Cells grow on this part and are viewed through it: it closes the lower ends of all 96 wells in a white polystyrene culture plate, without leaks or gaps. Taking the centre of the plate at the level of the well ends as datum, the bores are 6.2 mm in diameter, in 12 columns and 8 rows at 9 mm pitch, and open into a flat white web. The frame's flat underside measures 110.3 x 74.3 mm and can be shaped to suit, but at least 0.5 mm of it must stay free all round, and nothing may reach more than 2.3 mm below the datum, where the plate below begins in a stack. A pipette tip with a 0.8 mm end may press on any floor with 5 N. The wells hold water or culture medium at -20 to 50 °C. Production is 1,000,000 plates a year, with one of these in each.

One plain sheet closes every well, so there is one piece to fill and no row of separate windows to seal. It is clear medical polystyrene, injection-moulded directly onto the frame; like plastics fuse, which avoids glue near the cells.

The sheet is 109 x 73 mm. That reaches 1.9 mm past the outer bores for a fused border and leaves about 0.65 mm of the frame's flat underside free all round.

Thickness follows from the pipette tip. At 0.6 mm, a floor clamped at 3.1 mm radius sees 3 x 5 x 1.35 / (2π x 0.6²) x ln(3.1/0.4) = 18 MPa, under half of polystyrene's strength of about 40 MPa. Half the thickness would give 73 MPa and break.

Both faces are flat, without grooves or ridges, so the view is even. The sides lean by 1° and the upper edge is rounded by 0.25 mm, which gives the matching pocket in the frame draft and a rounded inside corner.

The part in CadQuery (millimetres):

```python
"""Clear bottom. Clear second shot: a plain sheet, fused to the web all round each of the 96 floors.

Z points up from the centre of the sheet's underside; the well ends, the brief's datum, lie at z = 0.6.
"""

import cadquery as cq

ROOT_R = 0.25                           # upper edge of the sheet, and so the inside corner of its pocket
DRAFT = 1
SHEET_L, SHEET_W, SHEET_R, SHEET_T = 109, 73, 1, 0.6


sheet = cq.Sketch().rect(SHEET_L, SHEET_W).vertices().fillet(SHEET_R).reset()

bottom = (
    cq.Workplane("XY")
    .placeSketch(sheet)
    .extrude(SHEET_T, taper=DRAFT)
    .faces(">Z")
    .edges()
    .fillet(ROOT_R)
)

result = bottom
```
